- Needed: eight a year, two per satellite display.
- Shows a group of four star trackers on one mast. All four look 50° away from vertical, over the edge that the mast faces.
- Stands on a 1.9 mm roof sheet with two 3.4 mm holes, 9 mm either side of the mast's centre. 2.9 × 9.5 mm tapping screws come from below.
- The group's centre is to lie 110 to 130 mm above the roof.
- The roof ends 18 mm to one side of the mast's centre; the head may overhang there. On the other side a box 65 mm high begins 43 mm away. Above it hang feed horns, from 97 mm above the roof upward; their mouths come to 32 mm from the mast's centre sideways, about 36 mm ahead of it.
- Carries its own weight and careful handling.
- Indoors, painted, seen from all sides.

Column, tilted head and four barrels would be six pieces to align if made apart. Printed in PA12 powder they are one, and the 50° tilt is always right.

The column is 36 × 16 mm, so its foot just fits beside the roof's edge and has room for two 2.3 mm pilots, 9 mm deep. Three oval openings, 18 mm wide, lighten it and make it look like flight structure. They leave 9 mm of material on each side.

The head is a 66 × 44 × 6 mm plate with round corners, centred 114 mm up. Its half-width of 33 mm stays clear of the box at 43 mm. The feed horns come closer: they pass the nearest barrel with about 3 mm to spare, so neither head nor barrels may grow on that side. Two ribs stiffen its underside outside the column.

The barrels stand in two pairs near the plate's ends. Each widens from 8 to 12 mm and has a 7 mm bore, 5 mm deep, which reads as a lens opening once painted.

The model, in build123d:

```python
"""Tracker mast."""

from functools import cache
from build123d import *

PILOT_D, PILOT_DEEP = 2.3, 9  # for 2.9 tapping screws in PA12
SCREW_PAIR = 9  # half the distance between a fitting's two screws
MAST, MAST_HEAD, MAST_HEAD_R, MAST_TILT = (36, 16, 114), (66, 44, 6), 18, 50
UP = (Align.CENTER, Align.CENTER, Align.MIN)
DOWN = (Align.CENTER, Align.CENTER, Align.MAX)
Z = Vector(0, 0, 1)


def pair(x, y):
    return [(x - SCREW_PAIR, y), (x + SCREW_PAIR, y)]


def facing(at, way):
    """A place whose z looks along way."""
    return Location(Plane(at, z_dir=way))


def drill(places, d, depth):
    """Holes from each place down its z."""
    with Locations(*places):
        Cylinder(d / 2, depth, align=DOWN, mode=Mode.SUBTRACT)


def pilots(points):
    drill([facing((x, y, 0), -Z) for x, y in points], PILOT_D, PILOT_DEEP)


def column(width, depth, height, slot_zs):
    """An upright with oval lightening holes and two screw holes in its foot."""
    with BuildPart() as upright:
        Box(width, depth, height, align=UP)
        chamfer(upright.edges().filter_by(Axis.Z), 1.5)
        with BuildSketch(Plane.XZ), Locations(*[(0, z) for z in slot_zs]):
            SlotOverall(width / 2, width / 3.5)
        extrude(amount=depth, both=True, mode=Mode.SUBTRACT)
        pilots(pair(0, 0))
    return upright.part


@cache
def make_tracker_mast():
    width, depth, thickness = MAST_HEAD
    head = Location((0, -7, MAST[2]), (MAST_TILT, 0, 0))
    with BuildPart() as mast:
        add(column(*MAST, (48, 70, 90)))
        with BuildSketch(Plane(head)) as plate:
            Rectangle(width, depth)
            fillet(plate.vertices(), MAST_HEAD_R)
        extrude(amount=thickness / 2, both=True)
        with Locations(*[head * Pos(s * (MAST[0] / 2 + 4), 0, 0) for s in (-1, 1)]):  # ribs under the head
            Box(3, depth - 14, thickness + 2, align=DOWN)
        trackers = [head * Pos(s * (width / 2 - 8), y, 0) for s in (-1, 1) for y in (-7, 9)]
        with Locations(*trackers):
            Cone(4, 6, 18, align=UP)
        drill([place * Pos(0, 0, 18) for place in trackers], 7, 5)
    return mast.part


result = make_tracker_mast()
```
